This arm carries a road wheel on the right side of a small tracked chassis. Distances outboard are from the chassis's middle plane. The hull's ABS pivot stud is 4.9 mm across out to 28.4 mm, then 3.5 mm from 29.1 to its end at 30.5 mm, closed by a 4.4 mm screw head. The pad round it ends at 24.6 mm. The wheel's centre is 17 mm ahead of the pivot, 7 mm below it at rest and level at the top. Its 4.2 mm bore spans 32.1 to 43.6 mm; a 2 x 6 mm screw keeps it on. A curved slot 2.9 mm wide in the hull's wall, at 23.5 mm and 11.6 mm from the pivot, can limit the drop; a hull lug 2.8 mm above the axle's highest place, out to 28.8 mm, limits the rise. A coil 6.9 mm across lies round the stud, its free leg upright ahead of it. Worst load: 20 N upward at 39.5 mm. 200,000 a year.

One acetal moulding can be bearing, lever and axle together, and acetal runs well on the ABS stud. The bore copies both steps of the stud with 0.1 mm a side, so the arm bears on both of them against twist. A cup 9.3 mm across covers the coil. On top of it a lug 1.1 mm thick takes the coil's leg; its face is straight to the cup's mouth, because on a ramp the leg would slide off instead of winding. The bar tapers from 5.4 to 3.2 mm high. A 2.6 mm peg enters the hull's slot and stops the drop, and the 5.4 mm boss at the wheel meets the lug above. The stub axle is 4 mm at its tip. The 20 N act 7.5 mm outside its shoulder: 150 N mm on 7.2 mm³ is 21 MPa, well inside what acetal bears. Bar, peg and stub are cored out so that they don't sink.

The model, in build123d:

```python
"""Right arm. Built as it hangs on its lower stop, with the inner face of its bar on z = 0.

The pivot's axis is the z axis; x runs ahead, y up and z outboard. z = 0 lies 26.3 mm (ARM_X) from the chassis's middle plane.
"""

from math import atan2, copysign, cos, degrees, hypot, radians, sin, tan
from build123d import *

DRAFT = 1  # degrees, walls
SEAT_DRAFT = 0.6  # degrees, studs, bores and ribs
LEAN, SEAT_LEAN = tan(radians(DRAFT)), tan(radians(SEAT_DRAFT))
LEAD_IN = 0.3
PLAY = 0.1  # a side, between mouldings that run on each other
RIB = 1.2
FLANGED_L = 6
FLANGED_PILOT = 1.6
SMALL_HEAD = 4.4
TRACK_X = 39.5
WHEEL_IN = -7.4
HUB_FACE = 4.1  # the screw's washer stands just clear of it
STUD_D = 4  # at the tips of the stub axles
STUB_END = TRACK_X + HUB_FACE + PLAY
ARM_REACH, WHEEL_TRAVEL = 17, 7  # at the top of its travel the arm lies level
ARM_L, ARM_SWING = hypot(ARM_REACH, WHEEL_TRAVEL), degrees(atan2(WHEEL_TRAVEL, ARM_REACH))
ARM_X, ARM_W, ARM_H, ARM_EYE_D, ARM_BOSS_D = 26.3, 5.4, (5.4, 3.2), 6.3, 5.4  # the bar's height at the pivot and at the wheel
PIVOT_D, ARBOR_D, ARM_EYE_W, HEAD_ROOM = 3.5, 4.9, 4.1, SMALL_HEAD + 0.3  # the arm runs on both steps of its stud
PIVOT_STEP = 2.2  # from the arm's inner face to the cone between them
ARM_POCKET = (5.4, 9.6, 1.8)  # from, to and width
CUP_D, CUP_BORE, CUP_DEEP = 9.3, 7.2, 1.6
CUP_FLOOR = 1
PEG_AT = 11.6
PEG_D = 2.6
PEG_L = 4.1
PIVOT_END = ARM_X + ARM_EYE_W + PLAY
COIL_D = 6.9
LEG_SLOT = 1.3
LEG_REST_T, LEG_REST_H, LEG_REST_W = 1.1, 3.5, 3.5  # the lug on top of the arm's cup, against which the spring's leg lies


def outline(plane, points, blend=0):
    """A polygon on a plane, with its inside corners rounded by blend."""
    with BuildSketch(plane) as shape:
        Polygon(*points, align=None)
        if blend:
            offset(amount=blend, kind=Kind.INTERSECTION)
            offset(amount=-blend)
    return shape.sketch


def turned(points):
    """A solid of revolution about z, from (radius, z) points."""
    with BuildPart() as solid:
        revolve(outline(Plane.XZ, points), Axis.Z)
    return solid.part


def post(d, root, tip, lean=LEAN):
    """A drafted post or core pin along z, d across at its tip."""
    return turned([(0, root), (d / 2 + abs(tip - root) * lean, root), (d / 2, tip), (0, tip)])


def stud(d, root, tip):
    """A stub axle with a lead-in."""
    r = d / 2
    return turned([(0, root), (r + (tip - root) * SEAT_LEAN, root), (r, tip - LEAD_IN), (r - 0.15, tip), (0, tip)])


def stepped_stud(wide_d, narrow_d, root, step, end, play=0):
    """A stud in two steps with a cone between them; or, with play, the bore that runs on it."""
    wide, narrow, cone = wide_d / 2 + play, narrow_d / 2 + play, step - PLAY + play
    neck = cone + wide - narrow
    tip = [(narrow, end)] if play else [(narrow, end - LEAD_IN), (narrow - 0.15, end)]
    return turned([(0, root), (wide + (cone - root) * SEAT_LEAN, root), (wide, cone), (narrow + (end - neck) * SEAT_LEAN, neck), *tip, (0, end)])


def pilot(d, mouth, end):
    """The drafted pilot hole for a thread-forming screw, with a lead-in at its mouth."""
    r = d / 2
    return turned([(0, mouth), (r + 0.15, mouth), (r, mouth + copysign(LEAD_IN, end - mouth)), (r - abs(end - mouth) * SEAT_LEAN, end), (0, end)])


def polar(r, angle):
    return r * cos(radians(angle)), r * sin(radians(angle))


def pivot(root, play=0):
    """A pivot's stud from root outward; or, with play, the arm's bore for it."""
    return stepped_stud(ARBOR_D, PIVOT_D, root, ARM_X + PIVOT_STEP, PIVOT_END, play)


def leg_slot(low, high):
    """Where the spring's leg leaves the cup, between two heights. The leg bears on its front wall, which is straight out to the mouth; the back wall flares to lead it in."""
    wall, back = COIL_D / 2, COIL_D / 2 - LEG_SLOT
    with BuildPart() as slot:
        section = [(back + low / 2, low), (wall, low), (wall, high), (back, high)]
        extrude(outline(Plane.XZ, section), CUP_D / 2 + 1, dir=(0, 1, 0))
    return slot.part


def arm_hollows():
    """What is cored out of the right arm from its inner face: the spring's seat, the pivot's bore, a pocket in the bar, and a hollow up to the wheel screw's pilot hole."""
    start, stop, wide = ARM_POCKET
    step, end = ARM_W - RIB, STUB_END - ARM_X - FLANGED_L - 1
    with BuildPart() as hollows:
        add([turned([(0, 0), (CUP_BORE / 2, 0), (CUP_BORE / 2 - 0.05, CUP_FLOOR), (0, CUP_FLOOR)]), leg_slot(0, CUP_FLOOR)])
        with Locations((0, 0, -ARM_X)):
            add(pivot(ARM_X + CUP_FLOOR, PLAY))
        with BuildSketch():
            with Locations(polar((start + stop) / 2, -ARM_SWING)):
                SlotOverall(stop - start, wide, rotation=-ARM_SWING)
        extrude(amount=step, taper=DRAFT)
        with Locations(polar(ARM_L, -ARM_SWING)):
            add(turned([(0, 0), (1.6, 0), (1.5, step), (1, step + 0.5), (FLANGED_PILOT / 2 + 0.1, end), (0, end)]))
    return hollows.part


axle, peg = polar(ARM_L, -ARM_SWING), polar(PEG_AT, -ARM_SWING)
shoulder, end = TRACK_X + WHEEL_IN - PLAY - ARM_X, STUB_END - ARM_X
root, tip = ARM_H[0] / 2, ARM_H[1] / 2
with BuildPart() as arm:
    with BuildSketch():
        Polygon((0, -root), (ARM_L, -tip), (ARM_L, tip), (0, root), rotation=-ARM_SWING, align=None)
    extrude(amount=ARM_W, taper=DRAFT)
    with BuildSketch(Plane.XZ):  # the cup over the spring, domed into the eye
        with BuildLine():
            dome = ThreePointArc((CUP_D / 2, 0.6), (CUP_D / 2 - 0.45, 1.7), (ARM_EYE_D / 2 + 0.05, 2.7))
            Polyline(dome @ 1, (ARM_EYE_D / 2, ARM_W), (0, ARM_W), (0, 0), (CUP_BORE / 2, 0), (CUP_BORE / 2 + 0.05, -CUP_DEEP),
                     (CUP_D / 2 - 0.05, -CUP_DEEP), (CUP_D / 2, 0), dome @ 0)
        make_face()
    revolve(axis=Axis.Z)
    with BuildSketch(Plane.XY.offset(-CUP_DEEP)):  # rest for the spring's leg
        with Locations((COIL_D / 2, 0)):
            Rectangle(LEG_REST_T, LEG_REST_H, align=Align.MIN)
        Circle(CUP_BORE / 2 + PLAY, mode=Mode.SUBTRACT)
    extrude(amount=LEG_REST_W)
    add(post(HEAD_ROOM, ARM_W, ARM_EYE_W), mode=Mode.SUBTRACT)  # the screw's head lies sunk in the eye
    add(leg_slot(-CUP_DEEP, 0), mode=Mode.SUBTRACT)
    with Locations(peg):
        nose = PEG_D / 2 - PEG_L * SEAT_LEAN
        add(turned([(0, 0), (PEG_D / 2, 0), (nose, LEAD_IN - PEG_L), (nose - LEAD_IN, -PEG_L), (0, -PEG_L)]))
        add(post(PEG_D - 0.8, ARM_W, RIB), mode=Mode.SUBTRACT)  # cored out behind the wheel
    with Locations(axle):
        add([post(ARM_BOSS_D, 0, shoulder), stud(STUD_D, shoulder, end)])
        add(pilot(FLANGED_PILOT, end, end - FLANGED_L - 1), mode=Mode.SUBTRACT)
    add(arm_hollows(), mode=Mode.SUBTRACT)

result = arm.part
```
